An aluminium piston, 39.5 mm across, runs in a hard anodised aluminium bore of 40 mm. It needs a guide ring that keeps the two metals apart.

The ring lives in a groove on the piston, 36.9 mm at the root and 8 mm wide. The groove is closed on both sides, so the ring has to be fitted over the 39.5 mm piston. A separate seal holds the air; the ring need not.

At worst a 5 kg load hangs on the tip of the extended rod. By leverage about the rod's bush this presses the ring sideways with 49 × 152 / 58.5 = 127 N. It slides at up to 0.5 m/s over a 100 mm stroke, on the grease put in at assembly, since the air carries no oil. Temperature runs from -10 to 50 °C. We build 20,000 cylinders a year with one ring each.

Acetal slides well on anodised aluminium with little grease, and it is stiff enough to hold the piston central. At 20,000 a year the ring is injection moulded.

It fills the groove's depth: 36.9 mm inside and 39.8 mm outside, so 1.45 mm thick. That leaves 0.1 mm to the bore all round, while the piston has 0.25 mm, so the ring always touches first. It is 7.8 mm wide, 0.2 mm less than the groove, and cannot jam in it.

The sideways load spreads over 39.8 × 7.8 = 310 mm², so the pressure is 127 / 310 = 0.4 MPa, which is light for acetal.

A 1.5 mm slit lets the ring spring open over the piston. It also takes up growth with heat: over 30 degrees the 120 mm circumference grows by about 0.4 mm, and the slit stays open. Air can pass through it, which is allowed here because the seal does that work.

The part in CadQuery (millimetres):

```python
"""Wear ring."""

import cadquery as cq

BORE = 40
BAND_W = 8
BAND_ROOT = 36.9

band = (
    cq.Workplane("XY")
    .circle((BORE - 0.2) / 2)
    .circle(BAND_ROOT / 2)
    .extrude(BAND_W - 0.2)
    .cut(cq.Workplane("XY", origin=(BORE / 2, 0, 0)).box(6, 1.5, 2 * BAND_W))
)

result = band
```
